This piece is the upper half of an antenna tracker's base and carries the pan drive. Heights are from its split with the lower shell, distances from the vertical pan axis. The shell is 48 mm wide, round in front (R24) and flat 46 mm behind. The spindle's upper bearing, 26 x 5, starts at 18.4 mm with a 1.4 mm wave washer above it; a 23 x 3 shaft seal ends at 30.3. A 35 mm gear wheel turns below, up to 9.8; its 32 mm pressure plate and spring reach 11.9, and a nut 28 mm across reaches 14.9. The pinion, 21.25 mm behind, needs a 9 x 3 flanged bearing, flange underside at 12.3. The drive tray hangs from the split plane. A circuit board stands in the tail, 42 mm wide up to 16.3 and 32 mm wide from there up to 21.3, behind a cover 24.3 high. The turning head passes at 33.1. A knock puts 500 N sideways on the upper bearing. Outdoors, with showers; 500 a year.

The bearing seats decide this piece. The pan bearing and the pinion's bearing must keep their 21.25 mm spacing, so both seats are cut from below in one clamping. It is milled from 6061-T6.

The inside is a set of rooms with 2.5 mm side walls and 4.2 mm corners for the cutter. Between the clutch's chamber and the board's bay a bridge stays standing, 12.9 mm above the split, and holds the pinion's bearing. The seal goes in from below too, against a 1 mm lip under the top face.

Only the round front needs the full 31.3 mm of height. The deck behind it is 7 mm lower, with an R4 blend between them.

Four kidney pockets in the top, 5.5 mm deep, save almost 10 g. They leave only 0.7 mm of wall beside the seal, but the metal round the bearing stays whole. Rain can stand in them.

CAD program (build123d, mm):

```python
"""Upper housing. The pan axis is z, and z = 0 is the floor of the base, 32.7 below the split."""

import math
from build123d import *

TAP_DRILL = {2: 1.6, 2.5: 2.05, 3: 2.5}
DRILL_PAST = 1.5  # the tap drill goes this much deeper than the thread
DRILL_POINT = 140
LEAD_IN = 0.3
BASE_R = 24
TAIL = 46  # pan axis to the rear cover
SEAM_Z = 32.7
DECK_Z = 57
TOP_Z = 64
BLEND_R = 4  # between the round top and the deck
TOP_CHAMFER = 0.5
DECK_CHAMFER = 1
DECK_CHAMFER_Y = 18  # where it starts
KIDNEY_R, KIDNEY_W, KIDNEY_ARC = 16.4, 8.4, 45  # pitch radius, width, angle between the ends' centres
KIDNEY_DEPTH, KIDNEY_FLOOR_R, KIDNEY_CHAMFER = 5.5, 1.5, 0.8
SHELL_SCREW_R, SHELL_SCREW_ANGLE, SHELL_SCREW_Y = 20.8, -14.5, 30.7
WALL = 2.5
CAVITY_CORNER = 4.2
SCREW_BOSS_R = 2.7
SHELL_DOWEL_Y = 25.7
DOWEL_TIGHT = 2.48
DOWEL_DRILL = 2.3
DOWEL_DEPTH = 3.8
LEDGE_X = 16.5
LEDGE_H = 7.5
LAND = [(BASE_R, 10), (15.5, 10), (11.5, 16), (11.5, 27), (BASE_R, 37.6)]  # carries the tray
CEILING_Z, CHAMBER_Z = 45.6, 50.5  # over the pinion, and over the clutch
CHAMBER_Y, BAY_Y = 15, 28  # the bridge between the clutch's chamber and the board's bay holds the pinion's bearing
COVER_SCREW_X = 20.2
COVER_SCREW_INSET = 3.7
LIP_D, LIP_T = 19.2, 1
SEAL_OD = 23
BRG_OD = 26
SHOULDER_Z = 57.5
MODULE = 0.5
WHEEL_TEETH = 68
PINION_TEETH = 17
MOTOR_Y = MODULE * (WHEEL_TEETH + PINION_TEETH) / 2
PINION_SEAT_DEPTH = 3
TRAY_SCREW_HALF, TRAY_DOWEL = [(17.5, 13), (14.5, 25)], (15.5, 19)
IDLER_SEAT_D = 9.03
IDLER_DRILL = 8.7
ON = (Align.CENTER, Align.CENTER, Align.MIN)


def both_sides(*points):
    return [(side * x, y) for x, y in points for side in (1, -1)]


def around(radius, count, start):
    return [(radius * math.cos(a), radius * math.sin(a)) for a in (math.radians(start + 360 * k / count) for k in range(count))]


FRONT_SCREWS = both_sides(*around(SHELL_SCREW_R, 1, SHELL_SCREW_ANGLE))
SHELL_SCREWS = FRONT_SCREWS + both_sides((SHELL_SCREW_R, SHELL_SCREW_Y))
SHELL_DOWELS = both_sides((SHELL_SCREW_R, SHELL_DOWEL_Y))
TRAY_SCREWS, TRAY_DOWELS = both_sides(*TRAY_SCREW_HALF), both_sides(TRAY_DOWEL)
HIGH_COVER_SCREWS = both_sides((COVER_SCREW_X, DECK_Z - COVER_SCREW_INSET))
THREAD_DEPTH = {"shell": 5.5, "tray": 6.5, "cover": 6.5, "post": 5.5, "neck": 6.5, "plate": 7}


def outline(corners):
    """A polygon through (x, y, radius), each corner rounded by its own radius."""
    with BuildSketch() as sketch:
        Polygon(*[c[:2] for c in corners], align=None)
        for x, y, radius in corners:
            if radius:
                fillet(sketch.vertices().sort_by_distance((x, y, 0))[0], radius)
    face = sketch.faces()[0]
    return Sketch([face if face.normal_at().Z > 0 else -face])


def d_shape(radius, length):
    with BuildSketch() as sketch:
        with BuildLine():
            ThreePointArc((-radius, 0), (0, -radius), (radius, 0))
            Polyline((radius, 0), (radius, length), (-radius, length), (-radius, 0))
        make_face()
    return sketch.sketch


def milled(room):
    """The room with its inside corners rounded for the cutter."""
    return offset(offset(room, -CAVITY_CORNER, mode=Mode.PRIVATE), CAVITY_CORNER, mode=Mode.PRIVATE)


def turned(profile):
    """A solid of revolution about z through (radius, z)."""
    with BuildPart() as part:
        with BuildSketch(Plane.XZ):
            Polygon(*profile, align=None)
        revolve(axis=Axis.Z)
    return part.part


def blind_hole(d, depth, drill):
    """A tapped or reamed hole that runs down from the origin and ends in the point of its drill."""
    end = depth + DRILL_PAST
    tip = end + drill / 2 / math.tan(math.radians(DRILL_POINT / 2))
    return turned([(0, 0), (d / 2, 0), (d / 2, -depth), (drill / 2, -depth), (drill / 2, -end), (0, -tip)])


def tapped(size, depth):
    return blind_hole(size, depth, TAP_DRILL[size])


def dowel_hole(d):
    return blind_hole(d, DOWEL_DEPTH, DOWEL_DRILL)


def from_below(z):
    return Location((0, 0, z), (180, 0, 0))


def at(points, place=Location()):
    """The place, shifted to each (x, y)."""
    return [Pos(x, y) * place for x, y in points]


def from_rear(points):
    """Places on the base's rear face, at each (x, z), with z pointing out."""
    return [Location((x, TAIL, z), (-90, 0, 0)) for x, z in points]


def cavity(*solid_areas):
    """The room inside the base's walls, open to the rear, less the screw bosses and the given areas of the right half."""
    with BuildSketch() as room:
        add(d_shape(BASE_R - WALL, TAIL + 3 * CAVITY_CORNER))
        with Locations(*FRONT_SCREWS):
            Circle(SCREW_BOSS_R, mode=Mode.SUBTRACT)
        for area in solid_areas:
            add(area, mode=Mode.SUBTRACT)
            mirror(area, Plane.YZ, mode=Mode.SUBTRACT)
    return room.sketch


def area(x0, y0, x1, y1):
    return outline([(x0, y0, 0), (x1, y0, 0), (x1, y1, 0), (x0, y1, 0)])


def housing_rooms():
    """Gear room, clutch chamber, board bay and its crown between the ledges: (outline, from this height, to this)."""
    land, far = outline([(x, y, 0) for x, y in LAND]), 2 * TAIL
    front, rear, ledge = area(0, -far, far, BAY_Y), area(0, CHAMBER_Y, far, far), area(LEDGE_X, 0, far, far)
    return [(milled(cavity(land)), SEAM_Z, CEILING_Z), (milled(cavity(land, rear)), CEILING_Z, CHAMBER_Z),
            (milled(cavity(land, front)), CEILING_Z, DECK_Z - LEDGE_H), (milled(cavity(land, front, ledge)), DECK_Z - LEDGE_H, DECK_Z - WALL)]


with BuildPart() as housing:
    with BuildSketch(Plane.XY.offset(SEAM_Z)):
        add(d_shape(BASE_R, TAIL))
    extrude(amount=TOP_Z - SEAM_Z)
    with BuildSketch(Plane.XZ):  # the deck, blended into the round top
        add(outline([(BASE_R, DECK_Z, BLEND_R), (2 * TAIL, DECK_Z, 0), (2 * TAIL, TOP_Z + 1, 0), (BASE_R, TOP_Z + 1, 0)]))
    revolve(axis=Axis.Z, revolution_arc=180, mode=Mode.SUBTRACT)
    add(turned([(BASE_R - TOP_CHAMFER - 1, TOP_Z + 1), (BASE_R + 1, TOP_Z - TOP_CHAMFER - 1), (BASE_R + 1, TOP_Z + 1)]), mode=Mode.SUBTRACT)
    with Locations(*[(x, y, DECK_Z - DECK_CHAMFER - 0.5) for x, y in both_sides((BASE_R + 0.5, DECK_CHAMFER_Y))]):
        Cone(0, DECK_CHAMFER + 1, DECK_CHAMFER + 1, align=ON, mode=Mode.SUBTRACT)
    with BuildSketch(Plane.XZ.offset(-DECK_CHAMFER_Y)):
        with Locations(*both_sides((BASE_R + 0.5, DECK_Z - DECK_CHAMFER - 0.5))):
            Polygon((0, 0), (DECK_CHAMFER + 1, DECK_CHAMFER + 1), (-DECK_CHAMFER - 1, DECK_CHAMFER + 1), align=None)
    extrude(amount=-TAIL, mode=Mode.SUBTRACT)

    with BuildSketch(Plane.XY.offset(TOP_Z)):  # four kidney pockets
        with PolarLocations(0, 4):
            SlotArc(CenterArc((0, 0), KIDNEY_R, 45 - KIDNEY_ARC / 2, KIDNEY_ARC, mode=Mode.PRIVATE), KIDNEY_W)
    extrude(amount=-KIDNEY_DEPTH, mode=Mode.SUBTRACT)
    fillet(housing.edges().filter_by_position(Axis.Z, TOP_Z - KIDNEY_DEPTH - 0.01, TOP_Z - KIDNEY_DEPTH + 0.01)
           .filter_by(lambda e: math.hypot(e.center().X, e.center().Y) < BASE_R - 1), KIDNEY_FLOOR_R)
    chamfer([e for w in housing.faces().sort_by(Axis.Z)[-1].inner_wires() for e in w.edges()], KIDNEY_CHAMFER)

    for room, start, ceiling in housing_rooms():
        with BuildSketch(Plane.XY.offset(start)):
            add(room)
        extrude(amount=ceiling - start, mode=Mode.SUBTRACT)
    add(turned([(0, CHAMBER_Z), (BRG_OD / 2 + LEAD_IN, CHAMBER_Z), (BRG_OD / 2, CHAMBER_Z + LEAD_IN), (BRG_OD / 2, SHOULDER_Z),  # H7 seat of the upper bearing
                (SEAL_OD / 2 + LEAD_IN, SHOULDER_Z), (SEAL_OD / 2, SHOULDER_Z + LEAD_IN), (SEAL_OD / 2, TOP_Z - LIP_T),  # H8 seat of the seal
                (LIP_D / 2, TOP_Z - LIP_T), (LIP_D / 2, TOP_Z - TOP_CHAMFER), (LIP_D / 2 + TOP_CHAMFER, TOP_Z), (0, TOP_Z)]), mode=Mode.SUBTRACT)
    for places, hole in ((at(SHELL_SCREWS, from_below(SEAM_Z)), tapped(3, THREAD_DEPTH["shell"])),
                         (at(TRAY_SCREWS, from_below(SEAM_Z)), tapped(2.5, THREAD_DEPTH["tray"])),
                         (at(SHELL_DOWELS + TRAY_DOWELS, from_below(SEAM_Z)), dowel_hole(DOWEL_TIGHT)),
                         (at([(0, MOTOR_Y)], from_below(CEILING_Z)), blind_hole(IDLER_SEAT_D, PINION_SEAT_DEPTH, IDLER_DRILL)),
                         (from_rear(HIGH_COVER_SCREWS), tapped(2.5, THREAD_DEPTH["cover"]))):
        with Locations(*places):
            add(hole, mode=Mode.SUBTRACT)

result = housing.part
```
